Each side of a robot's wrist holds a toothed belt on two pulleys, in an open pocket of the casting. Design the lid. The same one goes on both sides, 120 a year.

Take the casting's outer face as z = 0 and the front pulley's axis as x = 0; the rear axis is at x = −205. The face is a rim 14 mm wide. Its outside has a 74 mm radius round each axis, joined by hollow flanks of 260 mm radius. M5 threads, 16 mm deep, lie 67 mm from each axis, at ±35° and ±100° from the line that points away from the other axis.

Screw heads on the pulleys stand up to z = 12 and turn fast. The wrist works close to racks, so keep everything below z = 25 and within the casting's outline. It may be knocked, but carries no load. The lid comes off for belt changes.

The turning screw heads need 12 mm, so a flat lid will not do; it has to be a shallow tray. For 120 a year I mill it from 6061-T6 plate, which needs no pattern or mould.

The lid is 18 mm high with a pocket 14 mm deep. That leaves 2 mm over the screw heads and a 4 mm skin against knocks. With its 5 mm screw heads it reaches z = 23, inside the height limit.

Outside it follows the casting exactly, with 74 mm ends and hollow flanks, so nothing stands proud of the wrist's outline. The top edge has a 2 mm radius.

Its wall is 14 mm wide, the same as the rim it sits on. The eight 5.5 mm holes run down the middle of that wall, 7 mm from the outside. M5 × 30 screws pass through the full 18 mm and take 12 mm of thread in the casting.

The model, in OpenSCAD:

```openscad
// Wrist cover.

$fn = 96;
eps = 0.01;

CLEAR_5 = 5.5;
CROSS_X = -205;
CHEEK_R = 74;
CHEEK_WAIST = 260;
CHEEK_RIM = 14;
high = 18;
room = 14;
WRIST_COVER_EDGE = 2;

END_STEPS = 90;
WAIST_STEPS = 30;
EDGE_STEPS = 8;

function polar(r, angle, at = [0, 0]) = at + r * [cos(angle), sin(angle)];

WRIST_COVER_HOLES = [
    for (end = [[0, 0], [CROSS_X, 180]], a = [-100, -35, 35, 100])
        polar(CHEEK_R - CHEEK_RIM / 2, end[1] + a, [end[0], 0])
];

// An arc without its last point, where the next arc starts.
function arc(r, from, to, at, steps) =
    [for (i = [0 : steps - 1]) polar(r, from + (to - from) * i / steps, at)];

// Two round ends and a hollow waist.
function cheek_outline(inset = 0) =
    let (
        half = -CROSS_X / 2,
        r = CHEEK_R - inset,
        waist = CHEEK_WAIST + inset,
        rise = sqrt(pow(CHEEK_R + CHEEK_WAIST, 2) - pow(half, 2)),
        a = atan2(rise, -half)
    )
    concat(
        arc(r, -a, a, [0, 0], END_STEPS),
        arc(waist, a - 180, -a, [-half, rise], WAIST_STEPS),
        arc(r, 180 - a, 180 + a, [CROSS_X, 0], END_STEPS),
        arc(waist, a, 180 - a, [-half, -rise], WAIST_STEPS)
    );

// The cheek outline as a plate, with its top edge rounded.
module rounded_plate(height, edge) {
    // Inset and height of each ring of points
    levels = concat(
        [[0, 0]],
        [for (i = [0 : EDGE_STEPS])
            let (a = 90 * i / EDGE_STEPS)
            [edge * (1 - cos(a)), height - edge + edge * sin(a)]]
    );
    n = len(cheek_outline());
    top = (len(levels) - 1) * n;

    polyhedron(
        points = [for (l = levels) for (p = cheek_outline(l[0])) [p[0], p[1], l[1]]],
        faces = concat(
            [[for (i = [0 : n - 1]) i]],
            [[for (i = [n - 1 : -1 : 0]) top + i]],
            [for (k = [0 : len(levels) - 2], i = [0 : n - 1])
                [k * n + i, (k + 1) * n + i, (k + 1) * n + (i + 1) % n]],
            [for (k = [0 : len(levels) - 2], i = [0 : n - 1])
                [k * n + i, (k + 1) * n + (i + 1) % n, k * n + (i + 1) % n]]
        ),
        convexity = 6
    );
}

module holes(d, a, b, at) {
    for (p = at)
        translate([p[0], p[1], a - eps])
            cylinder(d = d, h = b - a + 2 * eps);
}

difference() {
    rounded_plate(high, WRIST_COVER_EDGE);

    translate([0, 0, -eps])
        linear_extrude(height = room + eps, convexity = 6)
            polygon(cheek_outline(CHEEK_RIM));

    holes(CLEAR_5, 0, high, WRIST_COVER_HOLES);
}
```
